This shell covers the right shoulder drive of a reception robot, between the chest's flat side, 136 mm from the robot's middle plane, and the arm's cap, which turns 201 mm from it. With the shoulder axis 1,165 mm above the floor as datum, the chest's side runs from 90 mm ahead to 96 mm behind and up to 71 mm above, and the waist cover's top lies 274.5 mm below; M4 threads wait 129 mm out at 38 above and 42 behind and at 72 below and 36 ahead, and 126 mm out at 240 below and 50 behind. Inside, a 94 mm gear reaches 143 mm out and its pinion 151 mm; the arm's 48 mm flange is already in place when the shell goes on. It is seen from close by, gets leaned on, and 40 are wanted a year.

A smooth dome outside and three fixing points at different depths inside ask for posts that grow out of a curved wall. At 40 a year that suits PA12 powder: no mould, no supports, and posts and shell in one piece, painted afterwards.

The dome follows the chest's outline with a 0.4 mm gap and bulges to about 197 mm, which leaves almost 4 mm to the turning cap. It draws in toward the waist. The wall is about 3 mm along the chest and round the shoulder; across the dome's crown it thins as the dome draws in, to 2.1 mm at the waist, which PA12 powder still prints soundly.

The opening on the shoulder axis is 54 mm, so the arm's 48 mm flange passes with 3 mm all round and the shell can be taken off without touching the drive.

Each post is 13 mm thick with an 8.5 mm bore from outside and a 4 mm floor, so short M4 screws reach the metal behind and their heads lie deep in the posts.

CAD program (build123d, mm):

```python
"""Right flank, built as the left one and mirrored.

x runs from the robot's middle plane, with the right side at -x, y to the rear from the drive wheels' axle, and z up from the floor.
The shoulder axis, the brief's datum, lies at y = 65 and z = 1165.
"""

import functools
import math
from build123d import *

BODY_Y = 65  # the shoulder axis, behind the drive wheels' axle
WAIST_Z = 885
SHOULDER_Z = 1165
WAIST_T = 5
TUBE = 30
FRAME_X = 110
FRAME_Y = 115
FRAME_SIDE = FRAME_X + TUBE / 2
FLANK_POST_Z = 925
FLANGE_D = 48
JOINT_T = 4
FLANK_SCREWS = [(-38, 42), (72, -36)]
CHEST_W, CHEST_EDGE, CHEST_CROWN, CHEST_TOP, CHEST_FRONT, WALL = 272, 20, 7, 1256, -52, 3
CHEST_REAR, CREST_Y, BUST_Z = 188, 135, 1090  # the crest is the torso's highest point, seen from the side
TORSO_Z, FLANK_X = WAIST_Z + WAIST_T + 1, 198
METRIC = {3: (0.5, 2.5, 3.4), 4: (0.7, 3.3, 4.5), 5: (0.8, 4.2, 5.5), 6: (1, 5, 6.6), 8: (1.25, 6.8, 9), 10: (1.5, 8.5, 11)}


def sin(a):
    return math.sin(math.radians(a))


def cos(a):
    return math.cos(math.radians(a))


def steps(a, b, count):
    return [a + (b - a) * k / count for k in range(count + 1)]


def spline(points, closed=False):
    return Edge.make_spline([Vector(*p) for p in points], periodic=closed, parameters=list(range(len(points) + closed)))


def ring(*runs):
    """A closed section: a spline through each run of points, and a line across each gap."""
    edges = []
    for run, following in zip(runs, runs[1:] + runs[:1]):
        edges += [spline(run), Edge.make_line(run[-1], following[0])]
    return Wire(edges)


def slab(x0, x1, y0, y1, z0, z1):
    return Solid.make_box(x1 - x0, y1 - y0, z1 - z0, Plane((x0, y0, z0)))


def facing(at, z, x=None):
    return Plane(origin=at, x_dir=x, z_dir=z).location


DOWN = (0, 0, -1)
LEFT = (1, 0, 0)


def rods(places, d, start, end, mode=Mode.ADD):
    """A cylinder along the z axis of each place, from start to end."""
    add([p * Pos(0, 0, start) * Solid.make_cylinder(d / 2, end - start) for p in places], mode=mode)


def bores(places, d, start, end):
    rods(places, d, start, end, Mode.SUBTRACT)


SHOULDERS = [facing((s * (FRAME_SIDE + JOINT_T), BODY_Y, SHOULDER_Z), (s, 0, 0), DOWN) for s in (1, -1)]


def oval(angle, n):
    """A point of a unit superellipse."""
    k = (abs(cos(angle)) ** n + abs(sin(angle)) ** n) ** (1 / n)
    return cos(angle) / k, sin(angle) / k


def torso_side(inset, drop, bottom):
    """The torso from the side, as (y, z) from the front of the waist over the crest to its rear."""
    front, rear, rise = CREST_Y - CHEST_FRONT - inset, CHEST_REAR - CREST_Y - inset, CHEST_TOP - BUST_Z - drop
    taper = [(z, ((BUST_Z - z) / (BUST_Z - WAIST_Z)) ** 2) for z in steps(bottom, BUST_Z, 9)[:-1]]
    over = [(CREST_Y - front * c, BUST_Z + rise * s) for c, s in (oval(a, 3.5) for a in steps(0, 90, 13))]
    behind = [(CREST_Y + rear * c, BUST_Z + rise * s) for c, s in (oval(a, 3) for a in steps(90, 0, 9)[1:])]
    return [(CREST_Y - front + 6 * k, z) for z, k in taper] + over + behind + [(CREST_Y + rear - 12 * k, z) for z, k in taper[::-1]]


FLANK_FOOT = CHEST_W / 2 + 0.4


@functools.cache
def flank_body(wall):
    """A dome that rises from the chest's flat side toward the shoulder and draws in toward the waist."""
    base = torso_side(CHEST_EDGE + CHEST_CROWN + wall, CHEST_EDGE - 1 + wall, TORSO_Z - 10 - 2 * wall)
    sections = []
    for a in steps(-2 * bool(wall), 90, 9):
        s, lean = 0.2 + 0.8 * cos(a), lambda z: 1 - 0.3 * (SHOULDER_Z + 10 - z) / (SHOULDER_Z - WAIST_Z)
        outline = [(BODY_Y + (y - BODY_Y) * s, z - max(z - BUST_Z, 0) * (1 - s) * 0.64) for y, z in base]
        sections.append(ring([(FLANK_FOOT + (FLANK_X - FLANK_FOOT - wall) * sin(a) * lean(z), y, z) for y, z in outline]))
    return Solid.make_loft(sections)


POST_FLOOR = 4
FLANK_POSTS = [SHOULDERS[0] * Pos(*p) for p in FLANK_SCREWS] + [facing((FRAME_SIDE + 1, FRAME_Y, FLANK_POST_Z), LEFT)]


@functools.cache
def make_left_flank():
    with BuildPart() as part:
        add(flank_body(0))
        add(flank_body(WALL), mode=Mode.SUBTRACT)
        add(slab(0, 300, -100, 250, TORSO_Z, 1300), mode=Mode.INTERSECT)
        skin_inside = flank_body(WALL / 2)
        for place in FLANK_POSTS:
            add((place * Pos(0, 0, 12) * Solid.make_cylinder(6.5, 80) & skin_inside).solids())
        rods(FLANK_POSTS, 13, 0, 13)
        bores(FLANK_POSTS, 8.5, POST_FLOOR, 90)
        bores(FLANK_POSTS, METRIC[4][2], 0, POST_FLOOR)
        bores(SHOULDERS[:1], FLANGE_D + 6, 30, 90)
    return part.part


piece = make_left_flank()
plane = Plane.YZ

with BuildPart() as part:
    add(piece)
    mirror(about=plane, mode=Mode.REPLACE)

result = part.part
```
